- Half of a jointed stay that holds a folding sign open. Straight, the stay must lock just past centre; a hand pushes its knee up to fold it.
- Datum: the knee's centre, x toward this bar's pivot, y up.
- Knee: 5 mm rivet. Pivot: 7 mm bush at x = 129.6, with 2.1 mm of length for the bar.
- The other bar runs toward -x, 1.2 mm to one side. It is 1.9 mm thick and 20 mm wide, with a 10 mm radius about the knee. Its top edge is notched down to y = 1.8 from that round end to x = -14.
- Folded, the two bars lie almost side by side and must not scrape.
- Loads: 70 N of tension; 148 N of compression when a foot is kicked. The whole stay is 259 mm between pivots.
- Rain; 40,000 a year.

Compression sets the section. At 20 x 1.9 mm, one continuous strip 259 mm long buckles at about π² x 210,000 x 11.4 / 259² = 350 N, against 148 N. The knee lowers that, so the stay needs a test. A 1.2 mm strip would buckle at 89 N.

The lock is a lug bent from the upper half of the bar's end, across the gap and into the other bar's notch. Its lower edge is at y = 2, so it lands after 0.2 mm of drop, with the knee just past centre. Its inner face, 11.3 mm from the knee, lets the other bar's round end turn past.

S355 strip is pierced, trimmed and bent in a progressive die, then zinc plated. The bend's inside radius is 2.9 mm, about one and a half thicknesses. A dimple 0.8 mm high, 25 mm from the knee, keeps the folded bars apart. The holes, 5.2 and 7.2 mm, leave 0.2 mm of play.

The model, in FreeCAD:

```python
"""Lug bar."""

import FreeCAD as App
import Part
from FreeCAD import Vector
from math import cos, radians, sin

LEAN = 17.5
TUBE = 22.225
LEAF_T = 1.9
CURL_R = 2.1
KNUCKLE_R = CURL_R + LEAF_T
STAY_DOWN, BAR_W, BAR_T = 383, 20, 1.9
BUSH_D = 7
PIVOT_PLAY = 0.2
KNEE_HOLE, PIVOT_HOLE = 5.2, BUSH_D + PIVOT_PLAY
LUG_AT, LUG_FOOT, LUG_L, BEND_R = 11.3, 2, 5.5, 2.9  # inner face, lower edge, length; inside radius of all bends
DIMPLE_AT, DIMPLE_D, DIMPLE_H = 25, 2.5, 0.8
LUG_ROOT = BEND_R - LUG_AT
SIN, COS = sin(radians(LEAN)), cos(radians(LEAN))
LEG_MID = KNUCKLE_R + TUBE / 2
BAR_L = STAY_DOWN * SIN + LEG_MID * COS


def bend_middle(radius):
    reach = radius * cos(radians(45))
    return Vector(LUG_ROOT - reach, BAR_W / 2, reach - BEND_R)


p1 = Vector(LUG_ROOT, BAR_W / 2, 0)
p2 = Vector(BAR_L, BAR_W / 2, 0)
p3 = Vector(BAR_L, -BAR_W / 2, 0)
p4 = Vector(0, -BAR_W / 2, 0)
p5 = Vector(LUG_ROOT, -BAR_W / 2 - LUG_ROOT, 0)
end_middle = Vector(BAR_L + BAR_W / 2, 0, 0)
corner_reach = LUG_ROOT * cos(radians(45))
corner_middle = Vector(corner_reach, p5.y + corner_reach, 0)
outline = Part.Wire([
    Part.LineSegment(p1, p2).toShape(),
    Part.Arc(p2, end_middle, p3).toShape(),
    Part.LineSegment(p3, p4).toShape(),
    Part.Arc(p4, corner_middle, p5).toShape(),
    Part.LineSegment(p5, p1).toShape(),
])
bar = Part.Face(outline).extrude(Vector(0, 0, BAR_T))
knee_hole = Part.makeCylinder(KNEE_HOLE / 2, BAR_T)
pivot_hole = Part.makeCylinder(PIVOT_HOLE / 2, BAR_T, Vector(BAR_L, 0, 0))
bar = bar.cut(knee_hole).cut(pivot_hole)

# the stop lug, bent toward the other bar
q1 = Vector(LUG_ROOT, BAR_W / 2, 0)
q2 = Vector(LUG_ROOT, BAR_W / 2, BAR_T)
q3 = Vector(-LUG_AT - BAR_T, BAR_W / 2, -BEND_R)
q4 = Vector(-LUG_AT - BAR_T, BAR_W / 2, -LUG_L)
q5 = Vector(-LUG_AT, BAR_W / 2, -LUG_L)
q6 = Vector(-LUG_AT, BAR_W / 2, -BEND_R)
profile = Part.Wire([
    Part.LineSegment(q1, q2).toShape(),
    Part.Arc(q2, bend_middle(BEND_R + BAR_T), q3).toShape(),
    Part.LineSegment(q3, q4).toShape(),
    Part.LineSegment(q4, q5).toShape(),
    Part.LineSegment(q5, q6).toShape(),
    Part.Arc(q6, bend_middle(BEND_R), q1).toShape(),
])
lug = Part.Face(profile).extrude(Vector(0, LUG_FOOT - BAR_W / 2, 0))

# the dimple keeps the folded bars apart
dimple = Part.makeCone(
    DIMPLE_D / 2, DIMPLE_D / 2 + DIMPLE_H, DIMPLE_H, Vector(DIMPLE_AT, 0, -DIMPLE_H)
)

result = bar.fuse(lug).fuse(dimple).cut(dimple.translated(Vector(0, 0, BAR_T))).removeSplitter()
Part.show(result)
```
